A small hollow wheel, 44.5 mm across, rolls on brick and sets the depth of a joint raker. Your part is its tread and outer side. Heights run outward along the axle from the root of the inner shell's hub.

The inner shell has a skirt 42.2 mm across in 1 mm sheet. From the hub, 21 mm across, its side rises outward as a 6 degree cone. The outside lines of cone and skirt meet at 1.11 mm, in a corner of 3 mm outside radius, and the skirt's edge lies at 13.35 mm. Your part has to hold it for good, with no loose play endwise. A plastic bush ends in a 10.08 mm spigot with its shoulder at 10.5 mm, and must be a press fit. An 11 mm retaining washer sits on the axle from 13.3 to 14.3 mm, and the axle ends at 16 mm. Both should stay inside the wheel, with room to push the washer on.

The wheel carries 125 N, in grit and wet mortar. We make 40,000 a year on small presses.

Drawn steel suits a thin round part that runs on brick, where plastic would wear. I use 1 mm DC01, soft enough to draw, dish and then close over its neighbour, with 8 µm of zinc put on before closing.

The tread is 42.5 mm inside, so the skirt slides in with 0.3 mm of play and doubles the steel under the load. The skirt's edge lands in the curve of the outer shoulder. At the other end the lip is left open with a 10 degree flare, which leads the skirt in. It is then closed through 50 degrees round the skirt's corner, which clamps the inner shell endwise without a weld.

The outer face is dished 4.5 mm deep, with its floor at 11.5 mm and its rim at 16 mm. That keeps the washer and the axle's end within the wheel, and the 29 mm floor line leaves room for a pushing tool. The 10 mm hole is pierced after drawing, so it stays round and grips the spigot.

The part in CadQuery (millimetres):

```python
"""Outer shell. Tread and dish. The lip is shown as closed over the inner shell; it leaves the press open, with a 10 degree flare."""

from math import atan2, cos, radians, sin, sqrt, tan
import cadquery as cq

WHEEL_D, WHEEL_W, SHEET = 44.5, 16, 1
RIM_R, LIP_R, LIP_ANGLE = 3.5, 3.5, 50
DISH_D, DISH_MOUTH_D, DISH_Z, DISH_R = 29, 33.5, 11.5, 2
HUB_D = 21
CONE_ANGLE = 6
SKIRT_D, SKIRT_CORNER_R = 42.2, 3  # the skirt has 0.3 of play in the tread
SHELL_HOLE = 10
WHEEL_R = WHEEL_D / 2
SKIRT_PLAY = WHEEL_R - SHEET - SKIRT_D / 2
CORNER_Z = (SKIRT_D - HUB_D) / 2 * tan(radians(CONE_ANGLE))
LIP_Z = (CORNER_Z + SKIRT_CORNER_R * tan(radians(45 - CONE_ANGLE / 2))
         + sqrt((LIP_R - SKIRT_CORNER_R) ** 2 - (LIP_R - SKIRT_CORNER_R - SKIRT_PLAY) ** 2))


def rounded(profile, points):
    """A line through (u, v, corner radius), from the profile's current point."""
    for before, corner, after in zip(points, points[1:], points[2:]):
        p, r = cq.Vector(*corner[:2]), corner[2]
        back = (cq.Vector(*before[:2]) - p).normalized()
        ahead = (cq.Vector(*after[:2]) - p).normalized()
        half = back.getAngle(ahead) / 2
        start = p + back * (r / tan(half))
        middle = p + (back + ahead).normalized() * (r / sin(half) - r)
        end = p + ahead * (r / tan(half))
        profile = profile.lineTo(start.x, start.y).threePointArc((middle.x, middle.y), (end.x, end.y))
    return profile.lineTo(*points[-1][:2])


def wall(t):
    """The line from the hole to the lip, at depth t in the sheet."""
    shift = t * tan(slope / 2)
    return [(SHELL_HOLE / 2, DISH_Z - t, 0), (DISH_D / 2 + shift, DISH_Z - t, DISH_R + t),
            (DISH_MOUTH_D / 2 + shift, WHEEL_W - t, DISH_R + SHEET - t),
            (WHEEL_R - t, WHEEL_W - t, RIM_R - t), (WHEEL_R - t, LIP_Z, 0)]


def lip(t, angle):
    """A point on the closed lip, at depth t in the sheet."""
    r = LIP_R + SHEET - t
    return (WHEEL_R - SHEET - LIP_R + r * cos(radians(angle)), LIP_Z - r * sin(radians(angle)))


slope = atan2(WHEEL_W - DISH_Z, (DISH_MOUTH_D - DISH_D) / 2)
outside, inside = wall(0), wall(SHEET)

profile = cq.Workplane("XZ").moveTo(*outside[0][:2])
profile = (
    rounded(profile, outside)
    .threePointArc(lip(0, LIP_ANGLE / 2), lip(0, LIP_ANGLE))
    .lineTo(*lip(SHEET, LIP_ANGLE))
    .threePointArc(lip(SHEET, LIP_ANGLE / 2), lip(SHEET, 0))
)
result = rounded(profile, inside[::-1]).close().revolve(360, (0, 0, 0), (0, 1, 0))
```
